A braking resistor has to hang inside a cabinet's painted side wall, next to the fan, without heating the paint. It turns up to 400 W into heat and weighs 1.2 kg. Its body is 192 x 80 mm, and two M4 screws hold it from the front, 104 mm left and right of its centre.

That centre is the datum, with x toward the fan and z up. Six M4 screws come through the wall from outside, at (-81, 63), (-16, 85), (49, 85), (-81, -65), (-16, -65) and (49, -65). Nobody can hold a nut in there.

The fan's opening starts at x = 116. The flat part of the wall ends at a 45 degree line, z = x + 173, beyond which the panel bends inward. Keep at least 15 mm of air between resistor and wall. Dry inside, never seen, 300 a year.

A hat section keeps the resistor off the wall and needs only four bends. Its middle is raised by 20 mm and its flanges stand on 5 mm washers, which leaves an open air channel of 25 mm behind the resistor. Above and below, a flange takes three screws.

The raised face is flat over 89 mm, enough for the 80 mm body. The bracket is 224 mm long, so it ends at x = 112, short of the fan's opening, and leaves 8 mm from each resistor screw's centre to the edge.

The upper corner away from the fan is cut off by 38 x 38 mm. Uncut, it would run into the part of the wall that bends inward.

All eight holes are 5.4 mm, for self-clinching M4 nuts, so every screw is driven from one side. Those nuts want at least 2.3 mm of sheet, hence 2.5 mm. Galvanised DX51D needs no paint that heat could spoil. Laser cutting and bending need no tooling of their own.

Bare on the wall, the flanges would heat the paint. The hat's two steps, each 224 x 2.5 mm in section and 20 mm long, together carry about 2.8 W for every kelvin between raised face and flanges, so 50 K would send 140 W into the wall. Each of the six wall screws therefore has a 5 mm thick washer of glass-fibre laminate, 12 mm across with a 4.5 mm hole, between flange and wall. Nobody can hold loose washers in there, so they are glued to the flanges, centred on the holes, before the bracket is mounted. Like the nuts, they are pieces of their own, and the program draws the bracket where they hold it. Screws and washers pass about 0.2 W per kelvin and the air under the flanges 0.1, so the same 50 K sends about 15 W into the wall.

The cabinet's designer is asked for stainless M4 x 12 wall screws. They pass 2 mm of wall, 5 mm of washer, 2.5 mm of flange and 2 mm of nut, 11.5 mm in all, and plain steel would carry about three times the heat.

CAD program (OpenSCAD, mm):

```openscad
// Resistor bracket, drawn in its place in the cabinet: the resistor's centre lies at x = -524, z = 997, the wall's inner face at y = -173, and +y points into the cabinet.

$fn = 96;
eps = 0.01;

CLINCH_HOLE = 5.4;
CAB_W = 350;
SHEET = 2;
CAB_INSIDE = CAB_W / 2 - SHEET;
BRACKET_SCREWS = [[-605, 1060], [-540, 1082], [-475, 1082], [-605, 932], [-540, 932], [-475, 932]];
BRACKET_X = [-636, -412];
BRACKET_Z = [920, 950, 1044, 1094];
BRACKET_RISE = 20;
BRACKET_CORNER = 38;
INNER_T = 2.5;
WASHER_T = 5;  // insulating washers, glued under the flanges, keep the heat from the wall's paint
RESISTOR_AT = [-524, 997];
RESISTOR_HOLES = [[-104, 0], [104, 0]];

y = WASHER_T - CAB_INSIDE;
raised = y + BRACKET_RISE;

function arc(centre, r, from, to, steps = $fn / 4) =
    [for (i = [0:steps]) let (a = from + (to - from) * i / steps) centre + r * [cos(a), sin(a)]];

function reversed(points) = [for (i = [len(points) - 1:-1:0]) points[i]];

// One face of the bent sheet, from the top down, in (y, z).
function face(at, foot_r, raised_r) = let (t = INNER_T, z = BRACKET_Z) concat(
    [[at, z[3]]],
    arc([y + 2 * t, z[2] + 2 * t], foot_r, 180, 270),
    arc([raised - t, z[2] - t], raised_r, 90, 0),
    arc([raised - t, z[1] + t], raised_r, 0, -90),
    arc([y + 2 * t, z[1] - 2 * t], foot_r, 90, 180),
    [[at, z[0]]]
);

// The section of the sheet; bends have an inside radius of INNER_T.
module folded() {
    polygon(concat(
        face(y, 2 * INNER_T, INNER_T),
        reversed(face(y + INNER_T, INNER_T, 2 * INNER_T))
    ));
}

// Holes through the sheet whose wall side lies at y = from, at places in (x, z).
module drill(places, d, from) {
    for (p = places)
        translate([p[0], from - eps, p[1]])
            rotate([-90, 0, 0])
                cylinder(d = d, h = INNER_T + 2 * eps);
}

// clears the slope
module corner_cut() {
    x0 = BRACKET_X[0] - eps;
    z3 = BRACKET_Z[3] + eps;
    leg = BRACKET_CORNER + 2 * eps;
    translate([0, y + INNER_T + eps, 0])
        rotate([90, 0, 0])
            linear_extrude(INNER_T + 2 * eps)
                polygon([[x0, z3], [x0, z3 - leg], [x0 + leg, z3]]);
}

module resistor_bracket() {
    difference() {
        translate([BRACKET_X[0], 0, 0])
            rotate([90, 0, 90])
                linear_extrude(BRACKET_X[1] - BRACKET_X[0])
                    folded();
        corner_cut();
        drill(BRACKET_SCREWS, CLINCH_HOLE, y);
        drill([for (p = RESISTOR_HOLES) RESISTOR_AT + p], CLINCH_HOLE, raised);
    }
}

resistor_bracket();
```
